A pool-cleaning robot throws its filtered water upward through a polypropylene tower, and the tower's mouth needs a guard, 20,000 a year, that keeps a 12 mm test finger from the impeller and takes the swirl out of the jet. With the tower's rim as datum, the rim is 68 mm outside and 63.7 mm inside, the impeller's screw ends 30 mm below it, and a removable lid drops over the outlet with a funnel whose bore is 70.3 mm at 2 mm above the rim. A bought O-ring of 3 mm cord, 64 mm inside, must seal funnel to outlet at that height and stay put each time the lid is lifted.

Sixteen radial vanes do both jobs. They are 1.6 mm thick at the top and 9.5 mm deep, so they straighten the flow, and the largest round thing that passes between them is about 8.5 mm across. They meet in a hollow hub 14 mm across, closed on top, which stops the inner ends from crowding.

Polypropylene welds to the tower of the same material. A 5 mm spigot centres the grille in the tower's bore.

The seal's groove needs no undercut in either mould. A neck 64.9 mm across stands on the tower's rim, and a lip 68.8 mm across overhangs it 4 mm higher, so rim, neck and lip make the groove together. Between neck and funnel there is 2.7 mm for the 3 mm cord: a light squeeze of 0.3 mm, so the lid still lifts off by hand.

The part in CadQuery (millimetres):

```python
"""Outlet grille. Radial vanes that straighten the jet and keep fingers from the impeller. Its neck and the tower's top make the outlet seal's groove.
Z points up. The tower's rim is at z = 218; TOWER_TOP is the underside of the grille's lip, 4 mm above it."""

import math
import cadquery as cq

WALL = 2.5
DRAFT = 1
GROOVE_WIDE = 4
TOWER_FOOT = 94
TOWER_TOP = 222
TOWER_WALL = 2.2
TOWER_ROWS = [(48, TOWER_FOOT), (46, 134), (35.5, 168), (34, TOWER_TOP - GROOVE_WIDE)]
GRILLE_NECK = 32.45


def slope(degrees):
    return math.tan(math.radians(degrees))


def turned(profile):
    """A profile of (radius, height) corners, revolved about Z."""
    return cq.Workplane("XZ").polyline(profile).close().revolve(360, (0, 0, 0), (0, 1, 0))


(r, low), top = TOWER_ROWS[-1], TOWER_TOP + WALL
seat = r - TOWER_WALL

ring = (
    turned([(seat - 1.8, top), (r + 0.4, top), (r + 0.4, TOWER_TOP), (GRILLE_NECK + 0.03, TOWER_TOP), (GRILLE_NECK - 0.03, low), (seat, low),
            (seat - 0.15, low - 5), (seat - 1.6, low - 5)])
    .faces(">Z").edges(cq.selectors.RadiusNthSelector(-1)).fillet(1)
)
hub = (
    turned([(0, top), (7, top), (6.5, TOWER_TOP - 8), (4.6, TOWER_TOP - 8), (4.4, top - 2), (0, top - 2)])
    .faces(">Z").edges().fillet(1)
)

# one vane, narrowing downward by the draft
start, end = top - 0.5, TOWER_TOP - 7.5
length, thick = seat - 0.8 - 5.5, 1.6
inset = (start - end) * slope(DRAFT)
vane = (
    cq.Workplane("XY", origin=(5.5 + length / 2, 0, start))
    .rect(length, thick)
    .workplane(offset=end - start)
    .rect(length - 2 * inset, thick - 2 * inset)
    .loft(ruled=True)
)

grille = ring
for k in range(16):
    grille = grille.union(vane.rotate((0, 0, 0), (0, 0, 1), 360 * k / 16))
grille = grille.union(hub)

result = grille
```
